This is the upper half of a quadcopter's folding arm. It covers a motor and steadies a rotor's bearing tube. Datum: the rotor axis at the joint with the lower half; "inboard" is toward the body.

- Lower half: a drum 29 mm across and a beam 11.6 mm wide. Its outboard wall rises 3.5 mm over 52° each side.
- Pivot post: 39 mm inboard, 5.65 mm across, tapering slightly. The body's roof is 3.8 mm up. When the arm is open, one side of its beam rests against a stop on the body, 34 to 37 mm inboard.
- Bearing tube: 6.1 mm across to 10.3 mm up, then a 4.5 mm neck.
- Motor: 8 mm can, 13.6 mm inboard, top 11.7 mm up. It needs cooling air and must not rise.
- Two 0.6 mm leads leave its top and pass the pivot. A rib below them, 33.4 mm inboard, stands 0.9 mm up.
- Screws of 1.4 mm come from below at 20.4 mm inboard, and at 13.2 mm inboard, 7.55 mm each side, through 1 mm ears of the motor's holder, which are slotted 3.1 mm wide. Round each screw the lower half has a socket 3.1 mm across and 1.2 mm deep, open at the joint.
- The propeller's blades sweep from 22 mm up.
- Push at the propeller: 10 N sideways.
- 400,000 a year.

Everything here opens up or down, so the piece is one ABS moulding with walls of about 0.95 mm and no side cores.

The drum's roof lies 9 mm up. A hub on it has a 6.24 mm bore that steadies the bearing tube near its top, where a push on the propeller would move it most. Eight wedges run from hub to rim and spread that push into the roof.

The motor is taller than the roof, so a tower covers it, 12.2 mm across at its foot and 10.3 mm at its top. It ends 19 mm up, under the propeller, and leaves room for the leads to bend. Four slots 3.1 mm wide let air in, and two ribs end 0.2 mm above the can to keep it down.

Two bosses press the holder's ears on the joint. Round the pivot a sleeve with a bore of about 5.9 mm runs on the post and keeps the leads out of it. A rib ends 0.55 mm above the lower one and grips the 0.6 mm leads, so folding does not pull on the motor.

CAD program (build123d, mm):

```python
"""Arm top. The rotor axis is at x = y = 0, the joint with the lower half at z = 21; inboard is -x."""

from functools import cache
from math import atan2, cos, degrees, radians, sin, tan
from build123d import *

WALL = 0.95
DRAFT = 1.0
PIN_DRAFT = 0.6
PLAY = 0.2
SEAM = 21  # height of the joint between upper and lower mouldings
ARM_LENGTH = 39
POST_D = 5.8
LEAD_IN = 0.4
SMALL_PILOT = 1.1
STOP_T = 1.6
BEAM_HALF, BEAM_BOTTOM, BEAM_TOP, BEAM_BEVEL = 5.8, 16.1, 24.5, 1
POD_R, POD_FLANK, POD_CORNER_X, POD_BACK_X = 14.5, 21, -17.9, -21.2
POD_TOP = 30
POD_BEVEL = 0.8
POD_BLEND = 1.2
TAB_ANGLE = 52
TAB_TOP = 24.5
POD_SCREWS = [(-20.4, 0), (-13.2, 7.55), (-13.2, -7.55)]
POD_JOINT = 19.8
SPIGOT_D = 3
SPOKE_ANGLES, SPOKE_SPAN, SPOKE_TOP = [23, 69, 115], 21, 32.2
CORNER_SPOKE = (147, 15, 19)  # angle, span, reach
POD_VENT_ANGLES, POD_VENT_R = [-92, -46, 0, 46, 92], (5, 7.6)
HUB_BOSS = [(4.6, POD_TOP - 0.5), (4.4, 31.6), (3.4, 33.4)]  # (radius, z)
TOWER_D, TOWER_TOP, TOWER_BEVEL = (12.2, 10.3), 40, 0.9
TOWER_SLOT_W, TOWER_SLOT_Z, TOWER_SLOT_R = 3.1, 33.2, 3.2
WIRE_PORT = (32, 23)  # half its angle about the pivot, top
TRUSS_X = (-33.4, -21.6)
SLEEVE_WALL, LEAD_GRIP = WALL, 0.55  # round the pivot post; the gap between the ribs that hold the leads
MODULE = 0.3
PINION_TEETH = 12
GEAR_TEETH = 79
TOWER_X = -MODULE * (PINION_TEETH + GEAR_TEETH) / 2
MOTOR_D = 8
MOTOR_L = 16
MOTOR_FACE = 16.7
TUBE_D = (6.9, 6.1)
TUBE_SHOULDER = 31.3
NECK_D = 4.5
EAR_T = 1
EAR_BOSS_D = 3.9
LEAD_Z = 22.2


def lean(height, angle=DRAFT):
    return abs(height) * tan(radians(angle))


def polar(r, angle, centre=(0, 0)):
    return centre[0] + r * cos(radians(angle)), centre[1] + r * sin(radians(angle))


def turned(points, angle, centre=(0, 0)):
    c, s = cos(radians(angle)), sin(radians(angle))
    return [(centre[0] + p[0] * c - p[1] * s, centre[1] + p[0] * s + p[1] * c, *p[2:]) for p in points]


def oblong(x0, x1, y0, y1, radius=0):
    return [(x, y, radius) for x, y in ((x0, y0), (x1, y0), (x1, y1), (x0, y1))]


def centred(x, y, length, width, radius=0):
    return oblong(x - length / 2, x + length / 2, y - width / 2, y + width / 2, radius)


def corners(points, z=0, inset=0):
    """Start, middle and end of each corner (x, y) or (x, y, radius) of a plan that is drawn in by inset."""
    spots = [Vector(p[0], p[1], z) for p in points]
    hand = 1 if sum(a.X * b.Y - a.Y * b.X for a, b in zip(spots, spots[1:] + spots[:1])) > 0 else -1
    found = []
    for k, p in enumerate(points):
        come, go = (spots[k] - spots[k - 1]).normalized(), (spots[(k + 1) % len(spots)] - spots[k]).normalized()
        turn = atan2(come.cross(go).Z, come.dot(go))
        left = Vector(0, 0, 1).cross(come + go).normalized()
        corner = spots[k] + left * (hand * inset / cos(turn / 2))
        way = 1 if turn > 0 else -1
        radius = max(p[2] - way * hand * inset, 0.2) if len(p) > 2 and p[2] else 0
        reach = radius * abs(tan(turn / 2))
        found.append((corner - come * reach, corner + left * (way * radius * (1 / cos(turn / 2) - 1)), corner + go * reach))
    return found


def sides(points, z=0, inset=0):
    """The arcs and lines round a plan."""
    found, edges = corners(points, z, inset), []
    for (start, middle, end), following in zip(found, found[1:] + found[:1]):
        if (end - start).length > 1e-5:
            edges.append(Edge.make_three_point_arc(start, middle, end))
        if (following[0] - end).length > 1e-5:
            edges.append(Edge.make_line(end, following[0]))
    return edges


def outline(points, z=0, inset=0):
    return Wire(sides(points, z, inset))


def face_between(a, b):
    """The plane, cone or ruled face from one edge to the like edge of the next level."""
    if a.geom_type == GeomType.LINE and abs((a % 0).cross(b % 0).Z) < 1e-9:
        return Face(Wire.make_polygon([a @ 0, a @ 1, b @ 1, b @ 0]))
    if a.geom_type == GeomType.CIRCLE and (a.arc_center - b.arc_center).cross(Vector(0, 0, 1)).length < 1e-7:
        axis = Axis(a.arc_center, (0, 0, (a % 0).cross(a % 0.5).Z))
        return Face.revolve(Edge.make_line(a @ 0, b @ 0), degrees(a.length / a.radius), axis)
    return Face.make_surface_from_curves(a, b)


def tiers(points, *levels):
    """A solid over a plan, through levels (z, inset), or (z, inset, another plan)."""
    rings = [sides(level[2] if len(level) > 2 else points, *level[:2]) for level in levels]
    walls = [face_between(a, b) for lower, upper in zip(rings, rings[1:]) for a, b in zip(lower, upper)]
    return Solid(Shell([Face(Wire(rings[0])), *walls, Face(Wire(rings[-1]))]))


def drafted(points, z0, z1, draft=DRAFT, inset=0):
    """A plan drawn from z0 to z1, narrowing by its draft."""
    return tiers(points, (z0, inset), (z1, inset + lean(z1 - z0, draft)))


def slab(points, plane, start, end, inset=0):
    """A profile on a plane, extruded between two distances along its normal."""
    return plane * Solid.extrude(Face(outline(points, start, inset)), (0, 0, end - start))


def spun(profile, at=(0, 0)):
    """A round solid about an upright axis from (radius, z) points."""
    points = [(0, profile[0][1]), *(p for p in profile if p[0]), (0, profile[-1][1])]
    return Pos(*at) * Solid.revolve(Face(Wire.make_polygon([(r, 0, z) for r, z in points])), 360, Axis.Z)


def peg(at, d, z0, z1, draft=PIN_DRAFT):
    """A round boss or hole of diameter d at z0 that narrows toward z1."""
    return spun([(d / 2, z0), (d / 2 - lean(z1 - z0, draft), z1)], at)


def sector(half_angle, reach, towards=0, start=0):
    """The plan of a slice of a circle."""
    inner = [polar(start, towards + half_angle), polar(start, towards - half_angle)] if start else [(0, 0)]
    return [*inner, polar(reach, towards - half_angle), polar(reach, towards + half_angle)]


PIVOT = (-ARM_LENGTH, 0)


def pod_plan():
    half = (90 + POD_FLANK) / 2
    tip = polar(POD_R / cos(radians(half)), half)
    corner = (POD_R + POD_CORNER_X * sin(radians(POD_FLANK))) / cos(radians(POD_FLANK))
    return [(*tip, POD_R), (POD_CORNER_X, corner, 1.3), (POD_BACK_X, 0, 14), (POD_CORNER_X, -corner, 1.3), (tip[0], -tip[1], POD_R)]


BEAM_PLAN = [(-16, BEAM_HALF), (-ARM_LENGTH - BEAM_HALF, BEAM_HALF, BEAM_HALF), (-ARM_LENGTH - BEAM_HALF, -BEAM_HALF, BEAM_HALF), (-16, -BEAM_HALF)]
TOWER_AT = (TOWER_X, 0)


def blend_plan(back=0):
    """The flare where the beam runs into the pod."""
    x, half = POD_BACK_X - 0.4 + back, BEAM_HALF - 0.15
    return [(x, half), (x, -half), (x + 3.2, -half - POD_BLEND * 1.5), (x + 5, -half - POD_BLEND * 1.5), (x + 5, half + POD_BLEND * 1.5), (x + 3.2, half + POD_BLEND * 1.5)]


@cache
def arm_top_form(wall=0):
    """The upper half of an arm as one solid; with a wall, the room inside it."""
    bottom = SEAM - bool(wall)
    rim = wall - lean(SEAM - bottom)
    with BuildPart() as form:
        for plan, top, bevel in ((pod_plan(), POD_TOP, POD_BEVEL), (BEAM_PLAN, BEAM_TOP, BEAM_BEVEL)):
            eave = top - bevel - wall * 0.45
            add(tiers(plan, (bottom, rim), (eave, wall + lean(eave - SEAM)), (top - wall, wall * 0.45 + lean(eave - SEAM) + bevel)))
        if not wall:
            add(tiers(blend_plan(), (SEAM, 0), (BEAM_TOP - BEAM_BEVEL, 0.05), (BEAM_TOP - 0.1, 0.7, blend_plan(-0.7)), (BEAM_TOP + POD_BLEND, 0.8, blend_plan(0.8))))
    return form.part


def tab_slice(grow=0, z0=SEAM, reach=30):
    return drafted(sector(TAB_ANGLE, reach * 2, 0, 8), z0, TAB_TOP + grow, 2, -grow)


def bore_radius(z):
    """The pivot's bore follows the draft of the chassis post."""
    return (POST_D + PLAY) / 2 - lean(z - BEAM_BOTTOM + 0.6, PIN_DRAFT)


def pivot_bore(z0, z1):
    """Runs on the chassis post, with a lead-in below."""
    return spun([(bore_radius(z0) + LEAD_IN * (0.7 if z0 < SEAM else 0.25), z0), (bore_radius(z0 + LEAD_IN), z0 + LEAD_IN), (bore_radius(z1), z1)], PIVOT)


def tower(wall=0):
    """The hood over the motor; with a wall, the room inside it, which passes the leads and the rotor's draught all round the can."""
    foot, head = (d / 2 - wall * 1.01 for d in TOWER_D)
    return spun([(foot, POD_TOP - 1), (head, TOWER_TOP - TOWER_BEVEL - wall * 0.45), (head - TOWER_BEVEL + wall * 0.55, TOWER_TOP - wall)], TOWER_AT)


def tower_slots():
    half, top = TOWER_SLOT_W / 2, TOWER_TOP + 0.5
    foot = half - lean(top - TOWER_SLOT_Z, 1.5)
    slot = slab([(-half, top), (-foot, TOWER_SLOT_Z, 1), (foot, TOWER_SLOT_Z, 1), (half, top)], Plane.YZ, TOWER_SLOT_R, TOWER_D[0] / 2)
    return [Pos(*TOWER_AT) * Rot(0, 0, 90 * k) * slot for k in range(4)]


def hub_bore():
    """Pilots the carrier's bearing tube, and passes its neck."""
    r, neck = (TUBE_D[1] + PLAY) / 2 - 0.03, (NECK_D + PLAY) / 2
    return spun([(r + 0.5, POD_TOP - WALL - 0.1), (r + 0.02, POD_TOP - 0.3), (r, TUBE_SHOULDER + 0.1), (neck + 0.2, TUBE_SHOULDER + 0.1), (neck, TUBE_SHOULDER + 0.5), (neck, HUB_BOSS[-1][1])])


def spoke(angle, span, reach):
    """A wedge on the pod's roof that falls from the hub to the rim."""
    cone = spun([(reach, POD_TOP - 0.3), (reach, POD_TOP + 0.08), (HUB_BOSS[1][0] - 0.8, SPOKE_TOP)])
    return cone & slab(sector(span / 2, 2 * POD_R, angle, 2), Plane.XY, POD_TOP - 1, POD_TOP + 3)


def pod_vents():
    return [slab(sector(8, POD_VENT_R[1], angle, POD_VENT_R[0]), Plane.XY, POD_TOP - WALL, POD_TOP + 0.1) for angle in POD_VENT_ANGLES]


def wire_port():
    return drafted(turned(sector(WIRE_PORT[0], BEAM_HALF + 2, 0, BEAM_HALF - WALL - 0.3), 180, PIVOT), SEAM - 0.5, WIRE_PORT[1], 3)


def at_ear(points, side):
    """A plan about a side screw of the pod, with its x toward the pod's flank."""
    return turned(points, side * (90 + POD_FLANK), (POD_SCREWS[1][0], side * POD_SCREWS[1][1]))


inside = arm_top_form(WALL / 2) & arm_top_form()
rim = POD_BEVEL + 0.3
with BuildPart() as top:
    add(arm_top_form())
    add([arm_top_form(WALL), tab_slice(0.25, SEAM - 0.5), wire_port()], mode=Mode.SUBTRACT)
    # spokes, hub, bridge and tower on the pod
    add([spoke(side * angle, SPOKE_SPAN, POD_R - rim) for angle in SPOKE_ANGLES for side in (1, -1)])
    add([spoke(side * CORNER_SPOKE[0], *CORNER_SPOKE[1:]) & slab(pod_plan(), Plane.XY, SEAM, TOWER_TOP, rim) for side in (1, -1)])
    add([spun(HUB_BOSS), drafted(oblong(TOWER_X + 3, -2.5, -1.2, 1.2), POD_TOP - 0.5, SPOKE_TOP + 0.4, 8), tower()])
    # bosses that clamp the carrier's ears, pivot sleeve, and the rib that backs the open stop and grips the leads
    reach = oblong(-EAR_BOSS_D / 2, 5, -EAR_BOSS_D / 2, EAR_BOSS_D / 2, EAR_BOSS_D / 2)
    add([drafted(at_ear(reach, side), SEAM + EAR_T, POD_TOP, -PIN_DRAFT) & inside for side in (1, -1)])
    add(peg(POD_SCREWS[0], SPIGOT_D, SEAM, POD_TOP, -PIN_DRAFT) & inside)
    add([spun([(SPIGOT_D / 2 - 0.25, POD_JOINT), (SPIGOT_D / 2, POD_JOINT + LEAD_IN), (SPIGOT_D / 2, SEAM + (EAR_T if at[1] else 0))], at) for at in POD_SCREWS])
    add(peg(PIVOT, 2 * (bore_radius(SEAM) + SLEEVE_WALL), SEAM, BEAM_TOP - 0.4, -PIN_DRAFT))
    add(drafted(centred(TRUSS_X[0], 0, STOP_T, 2 * BEAM_HALF), LEAD_Z + LEAD_GRIP / 2, BEAM_TOP, -PIN_DRAFT) & inside)
    add([peg(at, SMALL_PILOT + 0.05, POD_JOINT, POD_TOP - 2 if at[1] else BEAM_TOP - WALL) for at in POD_SCREWS], mode=Mode.SUBTRACT)
    add([hub_bore(), tower(WALL), pivot_bore(SEAM, BEAM_TOP)], mode=Mode.SUBTRACT)
    keeper = oblong(MOTOR_D / 2 - 1, TOWER_D[1] / 2 - 0.2, -WALL / 2, WALL / 2)  # ribs that keep the motor down
    add([drafted(turned(keeper, side * 45, TOWER_AT), MOTOR_FACE + MOTOR_L + PLAY, TOWER_TOP - 0.5, -PIN_DRAFT) & tower(WALL / 2) for side in (1, -1)])
    add([*tower_slots(), *pod_vents()], mode=Mode.SUBTRACT)

result = top.part
```
